This shaft is the middle step of a robot's forearm-roll drive. A wheel with a 12 mm bore turns it, and it turns a large gear at 9:1: 126 teeth, module 1.25, profile shift −0.3, 87.5 mm between centres.

From the rear bearing's outer end, the stations are: bearing 12 × 24 × 6 at 0 to 6; driving wheel's hub at 7 to 20; large gear's teeth at 54 to 78; a second such bearing at 82 to 88. That last one already sits in a blind seat when the shaft goes in, and no press tool can get behind it. Another wheel's rim passes 18.5 mm from the axis between 38 and 48.

Peak torque at the large gear is 130 N m, at up to 60 rpm. Everything runs in oil. 300 a year.

At 9:1 against 126 teeth the pinion has 14. Its root is 15.1 mm across, which over a 12 mm bore would leave 1.6 mm of wall, less than a keyway's depth. So the teeth are cut on the shaft itself.

The peak tooth force is 130 / 0.07875 = 1,650 N at 540 rpm. The shaft is turned from 16MnCr5, hobbed and case-hardened, with ground journals. A profile shift of +0.3 avoids undercut on so few teeth and keeps the centre distance. The teeth are 26 mm wide, 1 mm over the large gear at each end. Beside them the shaft is 14.5 mm, below the root, so the hob runs out freely.

The wheel is pressed on against a shoulder at 20 mm, over a 4 × 4 × 10 key. The rear journal is 12.01 mm for a press fit. The front one is 11.98, because it must slide into its bearing blind; retaining compound holds it there.

The part in CadQuery (millimetres):

```python
"""Countershaft, along z. The rear bearing's outer end, from which the stations count, lies at z = 68."""

import math
import cadquery as cq


def polar(radius, angle):
    return (radius * math.cos(angle), radius * math.sin(angle))


def tip_d(module, teeth, shift):
    return module * (teeth + 2 + 2 * shift)


LEAD = 0.3
SNUG = 0.01
KEY_WIDTH, KEY_LENGTH, KEY_IN_SHAFT = 4, 10, 2.5
SHAFT_D = 12
HARD_BACKLASH = 0.04  # of the module, off each gear
COUNTER_WHEEL_END = 88
PINION_MODULE, PINION_TEETH, PINION_SHIFT = 1.25, 14, 0.3
PINION_START, PINION_END = 121, 147
HOUSE_FRONT = 150
BULKHEAD = (58, 74)


def gap_side(module, teeth, shift, root, tip, backlash):
    """Points on one flank of an involute gap that lies on the x axis, from the root outward."""
    pitch, angle = module * teeth / 2, math.radians(20)
    base, involute = pitch * math.cos(angle), lambda a: math.tan(a) - a
    half = (math.pi / 2 - 2 * shift * math.tan(angle) + backlash) / teeth - involute(angle)
    low, high = pitch + module * (shift - root), pitch + module * (shift + tip)
    radii = [low, base, 0.6 * base + 0.4 * high, high]
    return [polar(r, half + involute(math.acos(min(base / r, 1)))) for r in radii]


JOURNAL = SHAFT_D + SNUG
BONDED_JOURNAL = SHAFT_D - 0.02  # no anvil reaches the front bearing in its blind seat, so that journal slides in, with retaining compound
COUNTER_KEY = 81.5
SHOULDER_D = 14.5

rear, front = BULKHEAD[1] - 6, HOUSE_FRONT + 6
journal_r, shoulder_r, bonded_r = JOURNAL / 2, SHOULDER_D / 2, BONDED_JOURNAL / 2
tip_r = tip_d(PINION_MODULE, PINION_TEETH, PINION_SHIFT) / 2

# The profile of (radius, level), with a lead-in on every outer corner
COUNTERSHAFT = [
    (0, rear),
    (journal_r - LEAD, rear),
    (journal_r, rear + LEAD),
    (journal_r, COUNTER_WHEEL_END),
    (shoulder_r - LEAD, COUNTER_WHEEL_END),
    (shoulder_r, COUNTER_WHEEL_END + LEAD),
    (shoulder_r, PINION_START),
    (tip_r - LEAD, PINION_START),
    (tip_r, PINION_START + LEAD),
    (tip_r, PINION_END - LEAD),
    (tip_r - LEAD, PINION_END),
    (shoulder_r, PINION_END),
    (shoulder_r, HOUSE_FRONT - LEAD),
    (shoulder_r - LEAD, HOUSE_FRONT),
    (bonded_r, HOUSE_FRONT),
    (bonded_r, front - LEAD),
    (bonded_r - LEAD, front),
    (0, front),
]

result = (
    cq.Workplane("XZ")
    .polyline(COUNTERSHAFT)
    .close()
    .revolve(360, (0, 0), (0, 1))
    .rotate((0, 0, 0), (0, 0, 1), 37)
)

keyseat = (
    cq.Workplane("YZ", origin=(SHAFT_D / 2 - KEY_IN_SHAFT, 0, COUNTER_KEY))
    .slot2D(KEY_LENGTH, KEY_WIDTH, 90)
    .extrude(KEY_WIDTH)
)
result = result.cut(keyseat)

# Cuts the gaps; a tooth stays on +x.
side = gap_side(PINION_MODULE, PINION_TEETH, PINION_SHIFT, 1.25, 1.4, HARD_BACKLASH)
other = [(x, -y) for x, y in side]
gap = (
    cq.Workplane("XY", origin=(0, 0, PINION_START))
    .moveTo(*side[0])
    .lineTo(*side[1])
    .threePointArc(side[2], side[3])
    .lineTo(*other[3])
    .threePointArc(other[2], other[1])
    .lineTo(*other[0])
    .close()
    .extrude(PINION_END - PINION_START)
)
for k in range(PINION_TEETH):
    result = result.cut(gap.rotate((0, 0, 0), (0, 0, 1), (k + 0.5) * 360 / PINION_TEETH))
```
